The turning end of a robot joint, 150 mm across. Datum: its face to the next link, z = 0; the joint lies at +z.

- Next link: recess 122 mm across, 3 mm deep at its edge and at least 3.5 mm inside 120 mm, open to 8 mm or more in the middle, over a width of at least 33 mm. Twelve M6 hexagon screws on a 133 mm circle, with 12 mm washers, 5.6 mm high together. They are tightened from the side, through the gap below the housing's mouth at z = 11.
- The joint must come off without removing these screws.
- Gear ring: 85 mm bore, 110 mm outside, seated at z = 11; twelve M5 cap screws on a 100 mm circle, from below.
- Shaft bearing: 47 x 7, z = 6 to 13, sliding fit. Below it a spring, 2.1 mm high, then a seal 42 x 4.
- Cable tube: 18 mm end, bonded in the centre.
- A split seal ring, 146.4 mm inside, closes the gap.
- Up to 720 N m; 6,000 a year.

The seats for gear ring, bearing, seal and tube must share one axis, so they are turned in 6061-T6; the screw holes are milled.

Twelve keyholes let the joint come off. Their 12.5 mm eyes pass the washers, and an 8° turn brings the shanks to the ends of the 6.6 mm slots. The rim is 4.5 mm thick, which leaves 6.5 mm below the housing's mouth for heads of 5.6 mm.

Inside the screw circle the flange rises to z = 11 and carries the gear ring on an 84.98 mm pilot. The M5 heads sink from below into 9 mm counterbores, 0.5 mm under the pilot's face, with 8 mm of metal above them.

The middle steps down for bearing, spring and seal. A boss runs on to z = -8, into the next link's open middle, and gives the cable tube nearly 8 mm of glued length. At the rim a 1 mm high step, 146.34 mm across, seats the split ring.

CAD program (CadQuery, mm):

```python
"""Large output flange."""

import math
import cadquery as cq

CLEARANCE = {2.5: 2.9, 3: 3.4, 4: 4.5, 5: 5.5, 6: 6.6, 8: 8.5, 16: 18}
CAP_HEAD = {2.5: (4.5, 2), 3: (5.5, 2.5), 4: (7, 3), 5: (8.5, 4), 6: (10, 5), 8: (13, 6)}  # across, key
HEX_HEAD = {3: (5.5, 2, 6, 0.5), 4: (7, 2.8, 9, 0.8), 6: (10, 4, 12, 1.6), 16: (24, 10, 30, 3)}  # ISO 4017 flats and height; ISO 7089 washer across and thick (M3: ISO 7092)
BEARING_FLOAT = 0.02
LOCATE = 0.02
SLIP = 0.06
LEAD = 0.5  # lead-in chamfer
PILOT, PILOT_DEPTH, TUBE_BOSS, GEAR_PILOT = 2.5, 3, 8, 2
BAYONET = 8  # degrees from a keyhole's eye to its stop
RING_LAND = 1
SLIDE_RING = 0.8
FLAT_RING = 1
BEARING_W = 7
FRONT_SEAL_W = 4
WAVE_ROOM = 0.6  # from the wave spring's fitted height to solid: twice what the sizes that close on it stray together

r = 75  # barrel and branch
flange = 4.5  # thickness of the output flange's rim
seam_m, seam_r, seam_angles = 6, 66.5, tuple(range(15, 360, 30))
pilot_r = 61
hub = 11  # output flange's thickness under the rigid ring
pitch_r = 40.5
spline_r = 55
gear_m = 5
out_r = 50
bearing_d = 47
front_seal_d = 42
wave = (3, 0.5)  # wave spring: turns, strip
tube_d = 19

wave_gap = wave[0] * wave[1] + WAVE_ROOM
z_front = hub + GEAR_PILOT - BEARING_W
z_cup = z_front - wave_gap - FRONT_SEAL_W  # floor of the front seal's seat
z_under = min(z_cup - 2, -PILOT_DEPTH)
z_head = gear_m - 2  # floor of the output screws' counterbores
ring_seat_r = r - FLAT_RING - SLIDE_RING
tube_end_d = tube_d - 1
eye_d = HEX_HEAD[seam_m][2] + 0.5


def polar(r, angle, across=0):
    c, s = math.cos(math.radians(angle)), math.sin(math.radians(angle))
    return r * c - across * s, r * s + across * c


def section(*corners):
    """Half the section of a round piece, as (radius, z). A corner's third number is its chamfer."""
    points = []
    for before, here, after in zip(corners[-1:] + corners[:-1], corners, corners[1:] + corners[:1]):
        at, size = cq.Vector(*here[:2]), here[2] if len(here) > 2 else 0
        points += [at + (cq.Vector(*p[:2]) - at).normalized() * size for p in (before, after)] if size > 0 else [at]
    return cq.Workplane("XZ").polyline(points).close()


def keyholes():
    """The seam screws' heads pass the eyes; a turn of the joint brings their shanks to the slots' ends, which clock it."""
    w = CLEARANCE[seam_m] / 2
    slots = cq.Workplane("XY")
    for angle in seam_angles:
        middle, end = angle + BAYONET / 2, angle + BAYONET
        slots = (
            slots.moveTo(*polar(seam_r - w, angle))
            .threePointArc(polar(seam_r - w, middle), polar(seam_r - w, end))
            .threePointArc(polar(seam_r, end, w), polar(seam_r + w, end))
            .threePointArc(polar(seam_r + w, middle), polar(seam_r + w, angle))
            .threePointArc(polar(seam_r, angle, -w), polar(seam_r - w, angle))
            .close()
        )
    eyes = (
        cq.Workplane("XY")
        .pushPoints([polar(seam_r, angle + BAYONET) for angle in seam_angles])
        .circle(eye_d / 2)
        .extrude(flange, both=True)
    )
    return slots.extrude(flange, both=True).union(eyes)


bore, pilot, race, top, gear = tube_end_d / 2, pilot_r - SLIP / 2, (bearing_d + BEARING_FLOAT) / 2, hub + GEAR_PILOT, pitch_r + 2 - LOCATE / 2
land, edge, floor, cup = ring_seat_r - SLIP / 2, flange - RING_LAND, z_front - wave_gap, front_seal_d / 2

result = (
    section((bore, -TUBE_BOSS), (bore + 2.5, -TUBE_BOSS, LEAD), (bore + 2.5, z_under), (cup + 2.5, z_under), (cup + 2.5, -PILOT),
            (pilot, -PILOT, LEAD), (pilot, 0), (r, 0, 0.4), (r, edge, 0.2),
            (land, edge), (land, flange, 0.15), (spline_r, flange), (spline_r, hub, LEAD), (gear, hub), (gear, top, 0.3), (race, top, LEAD), (race, floor),
            (cup, floor, 0.3), (cup, z_cup), (bore, z_cup, 0.2))
    .revolve(360, (0, 0), (0, 1))
    .cut(keyholes())
    .copyWorkplane(cq.Workplane("YX", origin=(0, 0, -PILOT)))
    .polarArray(out_r, 0, 360, 12)
    .cboreHole(CLEARANCE[gear_m], CAP_HEAD[gear_m][0] + 0.5, PILOT + z_head)
)
```
